Design the insulating body of a post that holds live metal above the earthed floor of an outdoor, ventilated cabinet. Four posts carry a resistor bank; a fifth carries a terminal.

- Height of the body: 76 mm.
- A steel insert is cemented into each end, on the axis. It is 28 mm across, enters 24 mm, and stands 3 mm proud so that the bolted parts never touch the body. Allow about 3 mm of cement around and below it.
- The inserts must neither pull out nor turn when an M10 bolt is tightened.
- Voltage across the post: about 740 V for as long as a fault lasts.
- Creepage: at least 75 mm, in dusty and damp air.
- Load: the bank weighs about 60 kg. If two posts take it all, each carries 300 N.
- Quantity: 1,500 a year.

Creepage shapes this post; load hardly matters. Through the root section, 50 mm outside and 34 mm inside, 300 N gives 300/1,055, about 0.3 MPa.

The side of a plain 76 mm cylinder would only just give 75 mm of creepage, with nothing in hand for dirt. Three round-bottomed grooves, 10 mm wide and 7 mm deep, leave four ribs of 64 mm diameter and bring the surface path to about 100 mm. The outer edges are rounded by 1.5 mm, as sharp porcelain chips and takes glaze thinly.

Glazed porcelain suits the damp and dust. The body is turned green, its two undercuts are milled with a side cutter that enters through the pockets, and it is then glazed and fired.

Each pocket is 34 mm wide and 27 mm deep, which leaves the 3 mm for cement. A slot of 41 x 26 mm widens its last 5 mm on two sides. The cement that sets there cannot pull out, and the slot's ends stop it turning. This undercut lies behind a full rib, where 11.5 mm of porcelain remains outside it. Between the two pockets 22 mm stays solid.

The part in OpenSCAD (millimetres):

```openscad
// Standoff insulator.

$fn = 96;

POST_D = 64;
POST_ROOT = 50;
POST_H = 76;
POST_RIBS = 4;
POST_GROOVE = 5;
INSERT_D = 28;
INSERT_L = 24;
CEMENT = 3;
UNDERCUT = [41, 26];
UNDERCUT_H = 5;
RIB_FILLET = 1.5;
eps = 0.01;

module slot(length, width) {
    hull()
        for (side = [-1, 1])
            translate([side * (length - width) / 2, 0])
                circle(d = width);
}

// The room for an insert and its cement; the oval undercut keys the cement against pull and turning.
module pocket() {
    depth = INSERT_L + CEMENT;
    translate([0, 0, -depth]) {
        cylinder(r = INSERT_D / 2 + CEMENT, h = depth + eps);
        linear_extrude(UNDERCUT_H)
            slot(UNDERCUT[0], UNDERCUT[1]);
    }
}

module post_profile() {
    pitch = (POST_H + 2 * POST_GROOVE) / POST_RIBS;
    intersection() {
        offset(r = RIB_FILLET) offset(delta = -RIB_FILLET)
            difference() {
                square([POST_D, POST_H], center = true);
                for (i = [1 : POST_RIBS - 1])
                    translate([POST_D / 2, (i - POST_RIBS / 2) * pitch])
                        slot(POST_D - POST_ROOT, 2 * POST_GROOVE);
            }
        // half section, from the axis outwards
        translate([0, -POST_H])
            square([POST_D, 2 * POST_H]);
    }
}

difference() {
    rotate_extrude()
        post_profile();
    for (turn = [0, 180])
        rotate([0, turn, 0])
            translate([0, 0, POST_H / 2])
                pocket();
}
```
